Behind the lens of a small tilting aircraft camera, this piece closes the housing and keeps the camera module pressed forward on its seat. Measured from the tilt axis: the module's rear face, 8.5 mm square, lies on the axis; the housing's rear rim lies 3.9 mm behind it, 19 x 11.4 mm outside with 3.4 mm corners and 1.15 mm walls. Module and housing vary in depth by ±0.14 mm together, and the module must never be loose. A flat cable leaves 1.6 mm below the axis. The camera tilts 60° with a fixed wall 8.3 mm behind the axis. The module presses back with about 1 N in a 100 g shock. 100,000 a year, dry use.

Two things could stop this piece, module and housing rim, and it can only seat on one. I let it seat on the module: two pins, 1.8 mm thick and 4.2 mm long, bear on the module's rear, and the plate stays 0.3 mm off the rim. That gap is larger than the 0.14 mm of variation.

The joint is then a glued spigot, 1.8 mm long, of which 1.5 mm lies inside the housing with 0.08 mm a side for glue. That is ample for 1 N.

The plate is 1.15 mm of ABS with its outer edge chamfered by 0.4 mm. The corner swings at 7.5 mm from the axis and clears the wall at 8.3. A slot of 6.5 x 1.4 mm passes the flat cable below the pins. Plate, spigot and pins draw in one direction.

The model, in CadQuery:

```python
"""Camera back. The origin lies on the tilt axis; z runs forward, toward the lens, and y up."""

import cadquery as cq

DRAFT = 1
RIB_DRAFT = 0.7
GLUE_PLAY = 0.08  # a side
CAMERA_W = 19
CAMERA_H = 11.4
CAMERA_R = 3.4
CAMERA_REAR = 4.2
CAMERA_WALL = 1.15
FLAT_CABLE_Y = -1.6


def camera_outline(inset=0):
    return (
        cq.Sketch()
        .rect(CAMERA_W - 2 * inset, CAMERA_H - 2 * inset)
        .vertices()
        .fillet(CAMERA_R - inset)
    )


rear = cq.Workplane("XY", origin=(0, 0, -CAMERA_REAR))

back = (
    rear.placeSketch(camera_outline(0.05))
    .extrude(-CAMERA_WALL)
    .faces("<Z")
    .edges()
    .chamfer(0.4)
)
rim = rear.placeSketch(camera_outline(CAMERA_WALL + GLUE_PLAY)).extrude(1.8, taper=RIB_DRAFT)
pocket = (
    cq.Workplane("XY", origin=(0, 0, 1.8 - CAMERA_REAR))
    .placeSketch(camera_outline(2 * CAMERA_WALL + GLUE_PLAY))
    .extrude(-1.8, taper=DRAFT)
)
back = back.union(rim).cut(pocket)

# pins that hold the camera module forward
pins = (
    rear.pushPoints([(2.8, 0.6), (-2.8, 0.6)])
    .circle(1.8 / 2)
    .extrude(CAMERA_REAR, taper=RIB_DRAFT)
)
back = back.union(pins)

# for the flat cable
cable_slot = rear.center(0, FLAT_CABLE_Y).slot2D(6.5, 1.4).extrude(-CAMERA_WALL)
back = back.cut(cable_slot)

result = back
```
